Needed 20,000 times a year, this window stands upright between the two decks of an indoor robot car, carries a light LED board behind it, and should hide that board when the blue LEDs are off yet let them shine through. With the board's centre as datum, the lower deck's top is 17.2 mm below and the upper deck's underside 22.8 mm above; both decks are 1.6 mm thick and have round-ended slots of 16 x 2.4 mm, two in the lower at 16 mm left and right and one in the upper on the centre line. The board measures 72 x 32 mm, has 2.2 mm holes 34 mm to each side and 14 mm up and down, and stands off on 2 mm spacers; the only load is a pupil's finger.

The plate has to be dark yet clear, flat and held by slots, so it is laser cut from 2 mm smoked acrylic. Cutting needs no tool, and a change to the outline costs nothing.

It stands on its shoulders. Their height is 39.7 mm in a 40 mm gap, so the decks close without squeezing it. Three tabs, 14 mm wide, enter the slots and replace brackets and screws. They stand out 1.5 mm and so end just inside the 1.6 mm decks. The 2 mm sheet has 0.4 mm of play in the slots.

The plate is as wide as the board, 72 mm, and repeats its four 2.2 mm holes. That leaves only 0.9 mm of acrylic beside each hole. The screws there must be no more than finger-tight, or the edge may crack. The outer corners are rounded to 1.5 mm and the tabs' corners to 0.8.

The model, in CadQuery:

```python
"""Panel plate."""

import cadquery as cq

M2_HOLE = 2.2
BOARD_T = 1.6
LONG_PILLAR_L = 40
LOWER_Z = 19.5
FLOOR_Z = LOWER_Z + BOARD_T
UPPER_Z = FLOOR_Z + LONG_PILLAR_L
PANEL_W = 72
PANEL_T = 2
PANEL_PLAY = 0.3
PANEL_CORNER_R = 1.5
TAB_W = 14
UPPER_TABS = [0]
LOWER_TABS = [-16, 16]
LED_Z = 38.3
PANEL_SCREWS = [(s * 34, k * 14) for s in (1, -1) for k in (1, -1)]


def panel_plate():
    """The plate stands between the decks on its shoulders, with its tabs in their slots."""
    low, high = FLOOR_Z - LED_Z, UPPER_Z - LED_Z - PANEL_PLAY

    # Each tab is centred on the plate's edge, so half of it stands out
    tabs = (
        cq.Workplane("XY")
        .pushPoints([(x, low) for x in LOWER_TABS] + [(x, high) for x in UPPER_TABS])
        .rect(TAB_W, 2 * (BOARD_T - 0.1))
        .extrude(PANEL_T)
        .edges("|Z")
        .fillet(0.8)
    )

    return (
        cq.Workplane("XY")
        .center(0, (low + high) / 2)
        .rect(PANEL_W, high - low)
        .extrude(PANEL_T)
        .edges("|Z")
        .fillet(PANEL_CORNER_R)
        .union(tabs)
        .faces(">Z")
        .workplane(origin=(0, 0, PANEL_T))
        .pushPoints(PANEL_SCREWS)
        .hole(M2_HOLE)
    )


result = panel_plate()
```
